- Finger-worked latch that keeps a water block from tipping while its nuts are tightened.
- Datum: stud axis at the frame's top; +x and +y point to the frame's outer corner.
- Pivots along y at x = -7, in a channel 1.7 mm wide and 1.65 mm high, closed below by the frame, which ends at y = 4.6.
- Hooks under a socket catch at x = -7.3, from y = 9.2 outward, underside at z = -5.5. Unlocked, it must stand at least 3 mm to the side.
- Swings from 5° inward to 30° outward, where it is locked.
- Straddles a nut 8 mm across. Lifted, its top is at z = 19.5, and the latch must pass over it.
- Locked, it leaves the stud axis free for a 5.6 mm driver.
- A plastic post beside the nut, its face at y = 6.6, has a ridge out to y = 7.75 to hold it shut.
- Top limit: z = 28.
- Wanted: 3,000 a year.

One piece of 1.3 mm stainless 301 spring wire can be hook, hinge, handle and spring, so there is nothing to assemble. It is bent on a CNC machine, tumbled and passivated.

The loop is 22.7 mm tall from its pivot. The lifted nut's far edge is 21.7 mm away and the inside of the bar is at 22.05 mm, so it just passes. Upright, the top reaches z = 24.2. Locked, the bar stands 3.7 mm from the stud axis, clear of the driver.

The pivot runs on past the frame and cranks down 7.1 mm to a foot that ends at y = 10.8. A swing of 35° carries the foot about 4 mm sideways, under the catch, with about 0.1 mm of height to spare.

The outer leg ends in a free stub, so it can spring over the post's ridge. Bends have a 2 mm radius on the centreline, except for a 5.5 mm bow at the top of that leg.

The model, in CadQuery:

```python
"""Right wire."""

import math

import cadquery as cq

WIRE_D, BOW_R = 1.3, 5.5
WIRE_R = 2  # spring wire takes no tighter bend
LOOP_H = 22.7
PIVOT_X, PIVOT_Z, STUB_H = -7, 0.8, 1.55
INNER_Y, OUTER_Y, STUB_Y, CRANK_Y, FOOT_Y, CRANK_H = -7.2, 7.7, 3.6, 7, 10.8, 7.1
LEAN = 27  # of the loop, from upright: the foot hangs plumb, under the bolster's catch


def wire_corners(hand):
    """Stub, outer leg, bar, inner leg, pivot, crank and foot: their square corners, and the radius at each."""
    lean = math.radians(LEAN)
    loop = lambda y, up: cq.Vector(PIVOT_X + up * math.sin(lean), hand * y, PIVOT_Z + up * math.cos(lean))
    foot = lambda y: cq.Vector(PIVOT_X, hand * y, PIVOT_Z - CRANK_H)
    points = [loop(STUB_Y, STUB_H), loop(OUTER_Y, STUB_H), loop(OUTER_Y, LOOP_H), loop(INNER_Y, LOOP_H),
              loop(INNER_Y, 0), loop(CRANK_Y, 0), foot(CRANK_Y), foot(FOOT_Y)]
    return points, [WIRE_R, BOW_R, WIRE_R, WIRE_R, WIRE_R, WIRE_R]


hand = 1

points, radii = wire_corners(hand)
edges = []
here = points[0]
for corner, after, radius in zip(points[1:], points[2:], radii):
    way = (corner - here).normalized()
    bend = corner - way * radius
    edges.append(cq.Edge.makeLine(here, bend))
    here = corner + (after - corner).normalized() * radius
    edges.append(cq.Edge.makeTangentArc(bend, way, here))
edges.append(cq.Edge.makeLine(here, points[-1]))
path = cq.Wire.assembleEdges(edges)

result = (
    cq.Workplane(cq.Plane(origin=points[0], normal=points[1] - points[0]))
    .circle(WIRE_D / 2)
    .sweep(path)
)
```
